The outer end of a drone's arm is a thin aluminium tube, 40 mm outside and 37 mm inside, and two split clamps squeeze it. We want a piece inside that keeps the tube from being crushed.

Count from the tube's outer end. The motor pod's clamp grips from 0 to 75 mm, and a strut clamp from 80 to 130 mm. M4 screws enter level, at 30 mm from both sides and at 118 mm from one side or both. Their tips pass the tube's wall and must not be blocked. A bundle of leads about 15 mm across runs down the middle and moves slightly when the arm folds.

The motor pushes up with 230 N, 110 mm beyond the tube's end. Mass at the arm's tip counts. The piece stays in for life, in the wet. 360 are needed each year.

A single sleeve 130 mm long backs both clamps, so the tube has no unsupported strip between them. It is turned from 6061, the family of metal that suits an aluminium tube in the wet.

The outside is 36.7 mm, which leaves 0.15 mm all round for adhesive. With a 34 mm bore the wall is 1.35 mm. Tube and insert together are 2.85 mm thick, and a wall's stiffness against squashing goes with the cube: (2.85 / 1.5)³ is about seven times the bare tube. The cost in mass is 150 mm² × 130 mm, or 53 g.

Two 5 mm holes go right across, 12 and 100 mm from the inner end. They clear the M4 tips with 0.5 mm to spare all round, so the screws locate in the tube and a small error in bonding does no harm. Small chamfers at both ends help it into the glued bore. The bore's own edges have a 0.5 mm chamfer, since the leads move over them as the arm folds and could chafe through on sharp ones. That leaves 1.35 − 0.4 − 0.5 = 0.45 mm of flat end face. The bore is freed of burrs, at the cross holes too.

The model, in CadQuery:

```python
"""Tube insert, along x from its inner end; x = 130 is flush with the tube's outer end.

MOTOR_R, ARM_TO, BAND_X and the two KEY_X places count from the drone's centre.
"""

import cadquery as cq

BOND = 0.3  # play of a bonded spigot
MOTOR_R = 1075
ARM_D, ARM_WALL = 40, 1.5
ARM_TO = 965
INSERT_L, INSERT_BORE = 130, 34
SPIGOT_D = ARM_D - 2 * ARM_WALL - BOND
INSERT_HOLE = 5
BAND_X = 860
BAND_KEY_X = BAND_X - 13
PINCH_X = (-178, -140)
POD_KEY_X = MOTOR_R + PINCH_X[1]

INSERT_HOLES = [x - ARM_TO + INSERT_L for x in (BAND_KEY_X, POD_KEY_X)]


def cross_holes(d, places, length=100):
    """Holes along y."""
    return (
        cq.Workplane("XZ")
        .pushPoints([(x, 0) for x in places])
        .circle(d / 2)
        .extrude(length / 2, both=True)
    )


sleeve = (
    cq.Workplane("YZ")
    .circle(SPIGOT_D / 2)
    .circle(INSERT_BORE / 2)
    .extrude(INSERT_L)
    .faces("<X or >X")
    .edges(cq.selectors.RadiusNthSelector(1))
    .chamfer(0.4)
    .faces("<X or >X")
    .edges(cq.selectors.RadiusNthSelector(0))
    .chamfer(0.5)  # the bore's chamfers spare the leads; free of burrs
    .cut(cross_holes(INSERT_HOLE, INSERT_HOLES))
)

result = sleeve
```
